Behind a motor housing 56.4 mm square, a holding brake needs a hose-proof cover that continues the housing's outline to a flat lid 40 mm further back. From the housing's rear face, a carrier plate 50.2 mm square, its corners cut back to 20.35 from the axis, stands 1 mm into the cover; the brake behind it is 48 mm across, has ears that reach 25 from the axis, and ends with its connector at 31. Four M3 screws on a 47.14 mm square run from the lid through to the housing, and an M8 × 1 plug with a hexagon of 10 mm sits in the middle of one side, 30 mm back and seated 28.2 from the axis. The housing brings its own seal, while the lid is plain; 10,000 covers a year are needed, as light and cheap as they can be.

The section is the same over the whole 40 mm, so this is a sawn length of 6063-T6 extrusion. A casting would need draft, which the carrier and the brake leave no room for, and a dearer die.

The walls are 2.8 mm thick and leave 0.3 mm round the carrier. That thickness also holds the M8 plug's thread and, in the rear end, a groove 1.3 mm wide for the lid's seal. The front end stays flat, since the housing brings the seal there.

The four screws pass through 3.4 mm ports in corner columns. Each port is open to the inside by a 2 mm slit, so in the extrusion die its core hangs on the main mandrel and needs no thin one of its own. The ports thus belong to the sealed room: the groove runs outside them, and the screw heads must seal on the lid.

After sawing, only the ends, the groove and the plug's port are machined.

The model, in CadQuery:

```python
"""Brake cover."""

import math
import cadquery as cq

SIDE, CORNER_R = 56.4, 3
SHIELD_L = 11
STACK_L = 52
HOUSING_L = 33
COVER_L = 40
MOUNT_PITCH = 47.14
M8_Z = 126
M3_CLEAR = 3.4
GROOVE_W = 1.3
GROOVE_DEPTH = 0.78
COVER_SEAL = 26.75
COVER_SEAL_R = 3
COVER_ROOM = 25.4
PORT_SLIT, PORT_LIP_R = 2, 0.4  # the cover's screw ports are open to the inside
COLUMN, COLUMN_R = 20.6, 2  # inner faces of the corner columns
M8_SEAT = SIDE / 2
M8 = dict(d=8, corners=11.3)
STACK_END = SHIELD_L + STACK_L
SEAM = STACK_END + HOUSING_L


def rounded_square(half, r, height):
    return cq.Workplane("XY").rect(2 * half, 2 * half).extrude(height).edges("|Z").fillet(r)


def notched_square(half, column, r_out, height):
    """A square that gives way to the four corner columns."""
    return (
        cq.Workplane("XY")
        .rect(2 * half, 2 * column)
        .extrude(height)
        .union(cq.Workplane("XY").rect(2 * column, 2 * half).extrude(height))
        .edges("|Z")
        .filter(lambda e: max(abs(e.Center().x), abs(e.Center().y)) > half - 1e-3)
        .fillet(r_out)
    )


def turned(points):
    """A half section, (radius, z), revolved about z."""
    return cq.Workplane("XZ").polyline(points).close().revolve(360, (0, 0, 0), (0, 1, 0))


def plug_port(d, seat_d):
    """Spot face, lead-in and fine thread of a plug."""
    return turned([(0, 1), (seat_d / 2, 1), (seat_d / 2, 0), (d / 2 + 0.1, 0), (d / 2, -0.1), (d / 2, -5), (0, -5)])


def cover_groove():
    outer = rounded_square(COVER_SEAL + GROOVE_W / 2, COVER_SEAL_R + GROOVE_W / 2, GROOVE_DEPTH)
    return outer.cut(rounded_square(COVER_SEAL - GROOVE_W / 2, COVER_SEAL_R - GROOVE_W / 2, GROOVE_DEPTH))


def cover_tube():
    """An extruded tube with a screw port in each corner."""
    port_r = math.hypot(MOUNT_PITCH / 2, MOUNT_PITCH / 2)
    holes = cq.Workplane("XY").polarArray(port_r, 45, 360, 4).circle(M3_CLEAR / 2).extrude(COVER_L)
    slits = cq.Workplane("XY").polarArray(port_r - M3_CLEAR, 45, 360, 4).rect(2 * M3_CLEAR, PORT_SLIT).extrude(COVER_L)
    return (
        rounded_square(SIDE / 2, CORNER_R, COVER_L)
        # the room round the brake, and the ports
        .cut(notched_square(COVER_ROOM, COLUMN, COLUMN_R, COVER_L))
        .cut(holes)
        .cut(slits)
        .edges("|Z")
        .filter(lambda e: abs(abs(abs(e.Center().x) - abs(e.Center().y)) - PORT_SLIT / math.sqrt(2)) < 1e-3)
        .fillet(PORT_LIP_R)
    )


result = (
    cover_tube()
    .cut(cover_groove().translate((0, 0, COVER_L - GROOVE_DEPTH)))
    .cut(
        plug_port(M8["d"], M8["corners"])
        .rotate((0, 0, 0), (0, 1, 0), 90)
        .translate((M8_SEAT, 0, M8_Z - SEAM))
    )
)
```
